Design the body of a 200 W servo motor, 60,000 a year, IP65. Distances run back from the flange's front face; x and y from the shaft axis.

- Machine: 60 mm square flange, four M4 socket-head screws from behind on a 70 mm circle, pilot 50 h7 × 3.
- Stator: 55.07 across, shrunk in, from 17.3 to 39.7. Front coil ends reach 11.9, at 26.6 radius, and are potted. It sheds 35 W.
- Sliding bearing 32 × 9, from 2.5 to 11.5, 380 N sideways; 1.6 for its spring washer.
- Seal 23 × 3, flush with the pilot.
- End shield at 52.3: spigot 55 h6, M3 screws at (26.5, 17) and its quarter turns, 2 mm dowel at (13, 27).
- Rear cover: its four M2.5 screws come through the shield at (17, 26.5) and its quarter turns. Their tips reach 52.3 and must not touch the body.
- Power socket at y = −29.3, centred at 40.9: base 29.5 × 19.4, M1.6 screws on 24.6 × 14.8, earthed on its seat. Its tails enter at 44.5 to 46.5, over 11 mm. A 2 mm stator dowel enters at 35.9.

Body and flange are one A380 die casting, so the stator's 35 W pass from body to flange without crossing a joint. The outside drafts 0.5° back from the flange.

A 55 mm bore in a 60 mm square leaves about 2 mm of wall at the flats. The corners have metal to spare, so they become channels, which clear the 7 mm screw heads by about 0.75 mm, and by 0.2 mm at the flange's fillet. The flange is 6.5 mm thick.

The bore steps down to 53.8 mm at 17.3 mm, and this shoulder stops the stator. In front of it, a cast hollow round the bearing's boss gives the resin more metal to touch. The boss has about 3 mm of wall round the seat.

Stator bore and bearing seat are cut first; pilot and seal seat are then turned true to that bore. An undercut at the pilot's root lets the flange lie flat. The socket's seat is milled after casting and stays bare for the earth contact. A 16 × 8.4 mm window passes the tails.

CAD program (CadQuery, mm):

```python
"""Housing. z runs forward from the back of the motor's rear cover; the flange's front face is at z = 67.5, so a distance back from it is 67.5 - z."""

import math
import cadquery as cq

COVER_H = 11.2
SHIELD_T = 4
SEAM_Z = COVER_H + SHIELD_T
FACE_Z = 67.5
DRAFT = 0.5  # of the outer faces
FLANGE, FLANGE_T, FLANGE_R, FLANGE_EDGE = 60, 6.5, 3.5, 0.6
BOLT_PCD, BOLT_HOLE, BOLT_CHAMFER = 70, 4.5, 0.4
PILOT_D, PILOT_H = 49.99, 3
PILOT_Z = FACE_Z + PILOT_H
PILOT_RECESS = (15, 22, 1.5)  # inner radius, outer radius, depth
UNDERCUT = (1, 0.2)  # a relief groove at the pilot's root, so that the flange lies flat: wide, deep
LEAD_IN = 0.4
FLAT, RIB_R, CHANNEL_R, ROOT_R = 41, 1.8, 4, 0.6
RIB_SCREW = (26.5, 17)  # each rib corner holds one screw: shield and cover take turns
DOWEL_D = 2
SHIELD_DOWEL = (13, 27)
DOWEL_DRILL, DOWEL_BORE = (1.8, 4.6), 4  # drilled across and deep; reamed deep
LAM_T = 0.35
LAMS = 64
STACK = LAMS * LAM_T
STACK_Z = 27.8
STACK_TOP = STACK_Z + STACK
STATOR_D = 55
STATOR_DOWEL_Z = 31.6
FRONT_BEARING, FRONT_Z = (15, 32, 9, 20.4), 56  # 6002-2RS C3, slides against the wave washer
WAVE_H = 1.6
WAVE_Z = FRONT_Z + FRONT_BEARING[2]
FRONT_SEAT = FRONT_BEARING[1] + 0.01
SEAL_D = 23
SEAL_W = 3
SEAL_STOP_D = 19
RELIEF_D, FLOOR_Z, BOSS_D, CAST_DRAFT, CAST_R = 53.8, 65, 38.4, 2, 1.5
CAST_BORE = 52.6
SHIELD_TAP, SOCKET_TAP = (3, 7, 9), (1.6, 3.1, 3.7)
TIP_ROOM = (3, 1.2)  # across and deep, over the tips of the cover screws
POWER_Z, POWER_Y = 26.6, -29.3
POWER_BASE, POWER_R = (29.5, 19.4, 3.7), 3
POWER_SCREWS = (24.6, 14.8)
WINDOW, WINDOW_Z, SEAT_PLAY = (16, 8.4, 2.2), 23.7, 0.15  # in the housing
PITCH = {1.6: 0.35, 2: 0.4, 2.5: 0.45, 3: 0.5, 5: 0.8}


def polar(r, angle):
    return r * math.cos(math.radians(angle)), r * math.sin(math.radians(angle))


def circle_of(pcd, count, start):
    return [polar(pcd / 2, start + 360 / count * k) for k in range(count)]


def quartered(x, y):
    return [(x, y), (-y, x), (-x, -y), (y, -x)]


def corners(w, h):
    return [(i * w / 2, j * h / 2) for i in (-1, 1) for j in (-1, 1)]


def lean(height, angle):
    return height * math.tan(math.radians(angle))


BOLTS = circle_of(BOLT_PCD, 4, 45)
SHIELD_SCREWS = quartered(-RIB_SCREW[0], -RIB_SCREW[1])
COVER_SCREWS = quartered(-RIB_SCREW[1], -RIB_SCREW[0])
STATOR_DOWEL = (0, STATOR_DOWEL_Z - POWER_Z)  # on the power socket's seat
POWER_PLANE = cq.Plane(origin=(0, POWER_Y, POWER_Z), xDir=(1, 0, 0), normal=(0, -1, 0))


def outline(size, flat):
    """The body's section: four flats between four corner channels."""
    inside = size / 2 - 1
    return (
        cq.Sketch()
        .rect(size, size)
        .push(corners(size, size))
        .rect(size - flat, size - flat, mode="s")
        .reset()
        .vertices(cq.selectors.BoxSelector((-inside, -inside, -1), (inside, inside, 1)))
        .fillet(CHANNEL_R)
        .reset()
        .vertices(">X or <X or >Y or <Y")
        .fillet(RIB_R)
        .reset()
    )


def rounded(w, h, r):
    return cq.Sketch().rect(w, h).vertices().fillet(r).reset()


def turned(points):
    """A turned shape from its radii and heights."""
    return cq.Workplane("XZ").polyline(points).close().revolve(360, (0, 0, 0), (0, 1, 0))


def tapped(tap):
    """A blind thread with its drilled run-out and point, going down from z = 0."""
    d, depth, drilled = tap
    core = (d - PITCH[d]) / 2
    return turned([(0, 0), (d / 2, 0), (d / 2, -depth), (core, -depth), (core, -drilled), (0, -drilled - lean(core, 20))])


def housing_skin():
    """Flange and finless body, drafted from the flange's front edge."""
    top, under = FACE_Z - FLANGE_EDGE, FACE_Z - FLANGE_T
    flange = rounded(FLANGE, FLANGE, FLANGE_R)
    body = cq.Workplane("YX", origin=(0, 0, top)).placeSketch(outline(FLANGE, FLAT)).extrude(top - SEAM_Z, taper=DRAFT)
    envelope = cq.Workplane("YX", origin=(0, 0, top)).placeSketch(flange).extrude(top - SEAM_Z + 1, taper=DRAFT)
    edge = cq.Workplane("XY", origin=(0, 0, top)).placeSketch(flange).extrude(FLANGE_EDGE, taper=35)
    return (
        cq.Workplane("XY", origin=(0, 0, under))
        .box(2 * FLANGE, 2 * FLANGE, FLANGE_T - FLANGE_EDGE, centered=(True, True, False))
        .union(body)
        .edges()
        .filter(lambda e: abs(e.Center().z - under) < 0.01 and e.Length() < FLANGE)
        .fillet(ROOT_R)
        .intersect(envelope)
        .union(edge)
    )


def pilot_recess():
    inner, outer, depth = PILOT_RECESS
    return turned([(inner - depth, PILOT_Z + depth), (inner + depth, PILOT_Z - depth), (outer - depth, PILOT_Z - depth), (outer + depth, PILOT_Z + depth)])


def front_room():
    """The cast hollow between the wall and the bearing boss."""
    slope = lean(FLOOR_Z - FRONT_Z, CAST_DRAFT)
    room = (
        cq.Sketch()
        .polygon([
            (BOSS_D / 2, FRONT_Z), (CAST_BORE / 2, FRONT_Z), (CAST_BORE / 2 - slope, FLOOR_Z),
            (BOSS_D / 2 + slope, FLOOR_Z), (BOSS_D / 2, FRONT_Z)])
        .vertices(">Y")
        .fillet(CAST_R)
        .reset()
    )
    return cq.Workplane("XZ").placeSketch(room).revolve(360, (0, 0, 0), (0, 1, 0))


def pilot_profile():
    """Radius and height from the pilot's face down to its undercut root."""
    r, c, (wide, deep) = PILOT_D / 2, LEAD_IN, UNDERCUT
    return [(r - c, PILOT_Z), (r, PILOT_Z - c), (r, FACE_Z + wide), (r - deep, FACE_Z + wide / 2), (r - deep, FACE_Z)]


bore, seat, seal, c, dowel = STATOR_D / 2, FRONT_SEAT / 2, SEAL_D / 2, LEAD_IN, DOWEL_D / 2
housing = (
    housing_skin()
    .union(turned([(0, FACE_Z), (0, PILOT_Z), *pilot_profile()]))
    .cut(pilot_recess())
)
# stator bore with its shoulder, relief for the coil ends, bearing seat, seal seat
housing = housing.cut(turned([
    (0, SEAM_Z), (bore + c, SEAM_Z), (bore, SEAM_Z + 1.5 * c), (bore, STACK_TOP), (RELIEF_D / 2, STACK_TOP), (RELIEF_D / 2, FRONT_Z),
    (seat + c, FRONT_Z), (seat, FRONT_Z + c), (seat, WAVE_Z + WAVE_H), (SEAL_STOP_D / 2, WAVE_Z + WAVE_H), (SEAL_STOP_D / 2, PILOT_Z - SEAL_W),
    (seal, PILOT_Z - SEAL_W), (seal, PILOT_Z - 1.5 * c), (seal + c, PILOT_Z), (0, PILOT_Z)]))
housing = housing.cut(front_room())
housing = (
    housing.copyWorkplane(cq.Workplane("YX", origin=(0, 0, FACE_Z - FLANGE_T)))
    .pushPoints(BOLTS)
    .cskHole(BOLT_HOLE, BOLT_HOLE + 2 * BOLT_CHAMFER, 90, depth=FLANGE_T + 1)
)

seam = cq.Workplane("XY", origin=(0, 0, SEAM_Z))
shield_tap = tapped(SHIELD_TAP).rotate((0, 0, 0), (1, 0, 0), 180).val()
housing = (
    housing.cut(seam.pushPoints(SHIELD_SCREWS).eachpoint(lambda loc: shield_tap.moved(loc), True))
    .cut(seam.pushPoints(COVER_SCREWS).circle(TIP_ROOM[0] / 2).extrude(TIP_ROOM[1]))
    .cut(seam.pushPoints([SHIELD_DOWEL]).circle(dowel).extrude(DOWEL_BORE))
    .cut(seam.pushPoints([SHIELD_DOWEL]).circle(DOWEL_DRILL[0] / 2).extrude(DOWEL_DRILL[1]))
)

# the power socket's seat stays bare for the earth contact
power_seat = rounded(POWER_BASE[0] + 2 * SEAT_PLAY, POWER_BASE[1] + 2 * SEAT_PLAY, POWER_R + SEAT_PLAY)
window = rounded(*WINDOW).moved(cq.Location((0, WINDOW_Z - POWER_Z, 0)))
socket_tap = tapped(SOCKET_TAP).val()
housing = (
    housing.cut(cq.Workplane(POWER_PLANE).placeSketch(power_seat).extrude(1))
    .cut(cq.Workplane(POWER_PLANE).placeSketch(window).extrude(-5))
    .cut(cq.Workplane(POWER_PLANE).pushPoints([STATOR_DOWEL]).circle(dowel).extrude(-5))
    .cut(cq.Workplane(POWER_PLANE).pushPoints(corners(*POWER_SCREWS)).eachpoint(lambda loc: socket_tap.moved(loc), True))
)

result = housing
```
